The operator of a drain grabber holds a unit where air valve, hose, steering knob and side grip come together. Design the block that joins them. The datum is its top face on the knob's axis.

- Spindle: 12 mm, in a pressed bush 16 × 5 mm, then an O-ring 11.8 × 2.4. Its thrust washer, 20 mm across, bears upward on a face 11 mm down.
- Hose fitting, from below on the same axis: M24 × 1.5, 14 mm long, with a 30 mm flange and a 21 × 2.5 O-ring on a 21.4 mm seat.
- Valve: G1/4 male, 8 mm long, entering from the side. Its sealing washer is 17.5 mm across.
- Grip: 22 mm bar with an M10 × 1.25 stud 12 mm long, opposite the valve.
- Air passes from valve to hose at up to 10 bar.
- Loads: 670 N pull on the hose fitting; 100 N by hand on grip or knob.
- Outdoors, wet. 200 a year.

Valve, spindle and hose fitting meet in one air chamber, and the grip's stud ends close to it, so I mill the block from solid 6061-T6 and anodise it. It needs no welds or plugs.

The outline is 62 × 44 mm, tapering to 30 mm at the ends where valve and grip seat, and it is 34 mm high. That height holds the bush, seal and washer face above, and the 14 mm thread and its O-ring below. One stepped bore on the axis does it all: 16 mm for bush and seal, 12.4 mm past the spindle, and a 22.5 mm chamber that is also the core of the M24 thread.

The G1/4 port is centred 10 mm below the top, so its washer seats fully on the end face. A 4 mm hole, 3.5 mm lower, leads into the chamber just under its roof.

The stud hole is tapped 14 mm and drilled 16 mm with a flat floor. That leaves 3 mm to the chamber's thread; the point of a common drill would come within about 1 mm of the chamber. The top and bottom edges are broken by 0.5 mm and the upright corners rounded by 2 mm for the hand.

CAD program (build123d, mm):

```python
"""Hand block."""

from math import radians, tan
from build123d import *

FINE_PITCH = 1.5
LAND_D = 12.4
BUSH_D = 16
BUSH_L = 5
ROD_GLAND_L = 3.2
BLOCK_L, BLOCK_W, BLOCK_END_W, BLOCK_SIDE_L, BLOCK_CORNER_R, BLOCK_EDGE = 62, 44, 30, 36, 2, 0.5
BLOCK_H = 34
SEAL_FLOOR, CHAMBER_TOP = -BUSH_L - ROD_GLAND_L, -11
TAIL_THREAD = 24
TAIL_TAPPED = 17
TAIL_GLAND_D = 25.4
TAIL_GLAND_L = 3.2
G14_D = 13.157
G14_CORE = 11.8
PORT_Z, PORT_TAPPED, PORT_DRILLED, FEED_D, FEED_Z = -10, 11, 13.5, 4, -13.5
GRIP_Z = -13
STUD_D = 10
STUD_PITCH = 1.25
STUD_TAPPED = 14
STUD_DRILLED = 16


def half(*corners):
    """Half section of a turned piece, from corners (diameter, z); a third number is a chamfer, or a radius if negative."""
    with BuildSketch() as face:
        Polygon(*[(d / 2, z) for d, z, *_ in corners], align=None)
        for d, z, size in (corner for corner in corners if len(corner) == 3):
            (chamfer if size > 0 else fillet)(face.vertices().sort_by_distance((d / 2, z))[0], abs(size))
    return Plane.XZ * face.sketch


def point(d):
    """Length of a 118 degree drill point."""
    return d / 2 / tan(radians(59))


def bore(*corners):
    """A stepped hole or a round body as a solid, to be placed across a piece."""
    with BuildPart() as solid:
        revolve(half(*corners), Axis.Z)
    return solid.part


def tapped(d, pitch, tap_depth, drill_depth, flat=False):
    """A blind tapped hole that goes down from z = 0."""
    core = d - pitch
    return bore((0, 0), (d, 0), (d, -tap_depth), (core, -tap_depth), (core, -drill_depth), (0, -drill_depth - (0 if flat else point(core))))


OUTWARD = Rot(0, 90, 0)  # turns a screw or a hole so that it comes from +x


def block_outline():
    side = [(BLOCK_L / 2, BLOCK_END_W / 2), (BLOCK_SIDE_L / 2, BLOCK_W / 2), (-BLOCK_SIDE_L / 2, BLOCK_W / 2), (-BLOCK_L / 2, BLOCK_END_W / 2)]
    with BuildSketch() as outline:
        Polygon(*side, *[(-x, -y) for x, y in side], align=None)
        fillet(outline.vertices(), BLOCK_CORNER_R)
    return outline.sketch


core = TAIL_THREAD - FINE_PITCH
spindle_bore = half((0, 0), (BUSH_D + 1, 0), (BUSH_D, -0.5), (BUSH_D, SEAL_FLOOR), (LAND_D, SEAL_FLOOR), (LAND_D, CHAMBER_TOP), (core, CHAMBER_TOP),
                    (core, TAIL_TAPPED - BLOCK_H), (TAIL_THREAD, TAIL_TAPPED - BLOCK_H), (TAIL_THREAD, TAIL_GLAND_L - BLOCK_H), (TAIL_GLAND_D, TAIL_GLAND_L - BLOCK_H),
                    (TAIL_GLAND_D, 0.4 - BLOCK_H), (TAIL_GLAND_D + 0.8, -BLOCK_H), (0, -BLOCK_H))
port = bore((0, 0), (G14_D, 0), (G14_D, -PORT_TAPPED), (G14_CORE, -PORT_TAPPED), (G14_CORE, -PORT_DRILLED), (0, -PORT_DRILLED))
feed = bore((0, 0), (FEED_D, 0), (FEED_D, BLOCK_L / 2 - PORT_DRILLED), (0, BLOCK_L / 2 - PORT_DRILLED))
stud_hole = tapped(STUD_D, STUD_PITCH, STUD_TAPPED, STUD_DRILLED, flat=True)
with BuildPart() as block:
    extrude(block_outline(), BLOCK_H, dir=(0, 0, -1))
    chamfer(block.edges().group_by(Axis.Z)[0] + block.edges().group_by(Axis.Z)[-1], BLOCK_EDGE)
    revolve(spindle_bore, Axis.Z, mode=Mode.SUBTRACT)
    add(Pos(-BLOCK_L / 2, 0, PORT_Z) * Rot(0, -90, 0) * port, mode=Mode.SUBTRACT)
    add(Pos(0, 0, FEED_Z) * Rot(0, -90, 0) * feed, mode=Mode.SUBTRACT)
    add(Pos(BLOCK_L / 2, 0, GRIP_Z) * OUTWARD * stud_hole, mode=Mode.SUBTRACT)

result = block.part
```
